A rover's leg link ends in a fork that must hinge on two uprights of the body. Measured from the middle, the uprights' centres lie 65 mm to each side, each with a 5.3 mm through hole; their outer faces are 150 mm apart, and nothing may stand beyond them. The fork's arms lie from 34.2 to 44.9 mm each side, bushes included, and turn on 6 mm pins whose axis is 15 mm in front of the uprights. The arms are 12 mm high with round ends and swing from 15 degrees above level to 45 below. At worst one arm pulls outward with 1.6 kN while the other pushes inward with 1.0 kN. Eight are needed a year, for dry, sandy ground.

One bar across both uprights keeps the two pins in line, which two separate brackets would leave to assembly. It is 150 mm long, 16 wide and 5 thick, with a bolt hole at each upright.

Each pin is held on both sides of its arm, by lugs at 28 to 34 and 46 to 53 mm. The 12 mm gap leaves the arm free, and the inner lug guides it with 0.2 mm of play. The arm's 6 mm end radius clears the bar by 4 mm.

As a beam between the bolts, the bar bends with 21.8 N m at the inner lug's inner face. Its section there is 16 x 5² / 6 = 67 mm³, so the stress is about 330 MPa. 6061 would yield; 7075 stands about 500 MPa. The piece is milled from bar, and the lugs are reamed in line.

The model, in build123d:

```python
"""Link bracket."""

from build123d import *

PROFILE = 20
CORNER_FACE = 150
UPRIGHT_T = (CORNER_FACE - PROFILE) / 2
M5_FINE = 5.3
PIVOT_OUT = 15
PIN_D = 6
BAR_H, BAR_T, INNER_LUG, OUTER_LUG = 16, 5, (28, 34), (46, 53)
length = CORNER_FACE
width = BAR_H
eye = PIVOT_OUT
lugs = (INNER_LUG, OUTER_LUG)
screw = UPRIGHT_T

with BuildPart() as piece:
    with BuildSketch():
        SlotOverall(length, width, rotation=90)
        with Locations((0, screw), (0, -screw)):
            Circle(M5_FINE / 2, mode=Mode.SUBTRACT)
    extrude(amount=BAR_T)
    for near, far in lugs:
        with BuildSketch(Plane.XZ.offset(near), Plane.XZ.offset(-far)):
            Rectangle(width, eye, align=(Align.CENTER, Align.MIN))
            with Locations((0, eye)):
                Circle(width / 2)
                Circle(PIN_D / 2, mode=Mode.SUBTRACT)
        extrude(amount=far - near)
    chamfer([e for e in piece.edges().filter_by(GeomType.CIRCLE) if abs(e.radius - PIN_D / 2) < 0.01 and abs(abs(e.arc_center.Y) - lugs[-1][1]) < 0.01], 0.3)

result = piece.part
```
